Where a drone's arm opens into the housing of a motor controller, spray and leaked liquid must be kept out while three leads pass. The passage is a round hole 19 mm in diameter in aluminium, with plenty of length. Two supply leads, 3.4 mm in diameter, go on to solder pads 3.6 mm either side of the centreline; one signal lead is 2.2 mm in diameter. They are threaded before soldering and never taken out again. Liquid that reaches this point runs along the bottom of the hole and drains just ahead of it. There is steady vibration, with farm chemicals and a warm controller behind. Plan for 960 a year.

This is a disc of 3 mm EPDM, a rubber that stands water and weather, cut flat from sheet. Because the leads are threaded before they are soldered, it needs no slit that could leak.

The disc is 19.5 mm across for the 19 mm hole. That 0.5 mm holds it in place and also closes the rubber round the leads, whose holes are cut to the leads' own diameters.

The supply holes lie 3.6 mm either side of the centreline, in line with the solder pads, so the leads run straight on. All three holes are above the middle: the supply pair by 2.5 mm and the signal lead by 6.5 mm. The lower part of the disc, where liquid collects, is unbroken.

At least 2 mm of rubber remains between neighbouring holes and out to the edge, so the webs don't tear when the leads are pulled through.

The part in CadQuery (millimetres):

```python
"""Grommet. Shuts the pod's cable way and grips the leads; y is up."""

import cadquery as cq


def both(points):
    """The points and their mirror images across x = 0."""
    return [(s * p[0], *p[1:]) for p in points for s in (1, -1) if p[0] or s > 0]


POD_WAY = 19
GROMMET_T = 3
SUPPLY_WAY = (3.6, 2.5)
SIGNAL_WAY = 6.5
SUPPLY_D = 3.4
SIGNAL_D = 2.2

grommet = (
    cq.Workplane("XY")
    .circle(POD_WAY / 2 + 0.25)
    .pushPoints(both([SUPPLY_WAY]))
    .circle(SUPPLY_D / 2)
    .pushPoints([(0, SIGNAL_WAY)])
    .circle(SIGNAL_D / 2)
    .extrude(GROMMET_T)
)

result = grommet
```
